- Covers and cools the speed controller of one drone motor: about 40 W to shed in the rotor's wash, which blows along y.
- Datum: the board's component face. The area to cover runs from x -39 to 56 and y -43.5 to 21.5.
- Transistors 2.4 mm high lie under a strip of 68 x 10 mm centred on -1/3.8, with a thermal pad 0.8 mm thick as fitted.
- Seven capacitors, 16.5 mm high and about 10 mm across, stand at y -34.5 from x -28 to 39.2. Everything else is lower than 7 mm.
- M3 screws pass at x -33 and 31, y -23 and 15, into the motor mount behind the board. Round them the board is bare laminate, on which metal may bear.
- A seal round the edge is 1.15 mm thick when squeezed.
- An outer cover is screwed on with M3 at -22/0 and 20/0, 31.4 mm above the board.
- Rain and dust; 160,000 a year.

Cover and heat sink can be one piece if it is metal, and at 160,000 a year a die casting in A380 gives fins, bosses and rim in one shot.

The ceiling lies 7 mm above the board and rises only over the capacitors, to 18.8 mm. That leaves 2.3 mm above them: electrolytic cans of this size need 2 mm for their vents to open, and 0.3 mm is for the casting's tolerance. A room only 16.5 mm deep from the rim would leave them the seal's 1.15 mm. A rail comes down to 3.2 mm, where it presses the pad onto the transistors. With a pad of 5 W/mK, 40 W costs at least 0.0008 / (5 x 0.00068) x 40 = 9 K there.

Eight fins, 20 mm high and 2.6 mm thick at the foot, run along y with the wash. The hump over the capacitors stands across one end of them and shuts more than half their height there, so the air has to pass over it. Their temperature in flight is to be tested. The two posts for the outer cover grow out of fins, so they block little air.

Four bosses reach down to the board and stop the case there, which leaves the rim its 1.15 mm for the seal. The screw holes are cast; only the cover's M3 threads are cut.

CAD program (CadQuery, mm):

```python
"""Controller sink."""

import math
import cadquery as cq

PITCH = {2.5: 0.45, 3: 0.5, 4: 0.7, 5: 0.8, 6: 1, 16: 1.5, 17: 1}  # ISO 261
CLEAR = {2.5: 2.9, 3: 3.4, 4: 4.5, 5: 5.5, 6: 6.6}  # ISO 273 medium


def tan(degrees):
    return math.tan(math.radians(degrees))


PCB_T = 1.6
ESC_Y = 27
ESC_SCREWS = [(x, y) for x in (-33, 31) for y in (-23, 15)]
ESC_SINK = (8.5, -11, 95, 65)
ESC_ROOM, ESC_FET_Y, ESC_FET_H = 7, 3.8, 2.4
ESC_GAP = 1.15
ESC_PAD_T, ESC_RAIL = 0.8, (-1, ESC_FET_Y, 68, 10)  # the thermal pad as fitted
ESC_CANS, ESC_CAN_H = [(-28 + 11.2 * k, -34.5) for k in range(7)], 16.5
ESC_VENT = 2.3  # free height over the capacitors, whose vents need 2 to open
FIN_PITCH, ESC_FIN_H = 8.4, 20
ESC_FINS = [-22 + FIN_PITCH * k for k in (*range(6), 7, 8)]
COVER_SCREWS, COVER_SEAT = (-22, 20), 60
SHELL = 2


def oblong(x, y, length, width, radius, z, height, draft):
    """A rounded block that narrows upwards from z."""
    plan = cq.Sketch().rect(length, width).vertices().fillet(radius)
    return cq.Workplane("XY", origin=(x, y, z)).placeSketch(plan).extrude(height, taper=draft)


def boss(at, d, height, draft):
    """A round boss or the tool for a hole; it narrows away from its foot."""
    tip = d / 2 - abs(height) * tan(draft)
    along = cq.Vector(0, 0, math.copysign(1, height))
    return cq.Workplane(obj=cq.Solid.makeCone(d / 2, tip, abs(height), cq.Vector(*at), along))


def tapped(at, d, depth):
    """The tool for a blind thread, down from a point, with its pilot hole and drill point under it."""
    core, floor = (d - PITCH[d]) / 2, depth + 3 * PITCH[d]
    return (
        cq.Workplane("XZ", origin=at)
        .polyline([(0, 1), (d / 2, 1), (d / 2, -depth), (core, -depth), (core, -floor), (0, -floor - 0.6 * core)])
        .close()
        .revolve(360, (0, 0, 0), (0, 1, 0))
    )


SINK_TOP = COVER_SEAT - ESC_Y - PCB_T


def sink_casting():
    """The finned case of a speed controller, about the board's face; its rail bears on the transistors through a thermal pad."""
    x, y, length, width = ESC_SINK
    (first, can_y), (last, _) = ESC_CANS[0], ESC_CANS[-1]
    hump, roof = ((first + last) / 2, can_y - 0.3, last - first + 17, 16.4), ESC_ROOM + SHELL
    rooms = ((ESC_SINK, ESC_ROOM - ESC_GAP), (hump, ESC_CAN_H + ESC_VENT - ESC_GAP))

    sink = cq.Workplane("XY")
    for plan, height in rooms:
        sink = sink.union(oblong(*plan, 5, ESC_GAP, height + SHELL, 1.5))

    start, end = can_y + 7, y + width / 2 - 3
    fins = (
        cq.Workplane("XY", origin=(0, 0, roof))
        .pushPoints([(at, (start + end) / 2) for at in ESC_FINS])
        .slot2D(end - start + 2.6, 2.6, 90)
        .extrude(ESC_FIN_H, taper=1.5)
    )
    sink = sink.union(fins)

    for (*middle, long, wide), height in rooms:
        sink = sink.cut(oblong(*middle, long - 3.6, wide - 3.6, 3.2, ESC_GAP, height, 2))

    rail = oblong(*ESC_RAIL, 1, 0, ESC_ROOM - ESC_FET_H - ESC_PAD_T, 3)
    sink = sink.union(rail.mirror("XY").translate((0, 0, ESC_ROOM)))

    for at in ESC_SCREWS:
        sink = sink.union(boss((*at, ESC_ROOM), 7.6, -ESC_ROOM, 3))
        sink = sink.cut(boss((*at, roof), CLEAR[3] + 0.5, -roof, 2))
    for at in COVER_SCREWS:
        sink = sink.union(boss((at, 0, roof), 7.6, SINK_TOP - roof, 1.5))
    return sink


sink = sink_casting()
for x in COVER_SCREWS:
    sink = sink.cut(tapped((x, 0, SINK_TOP), 3, 8))

result = sink
```
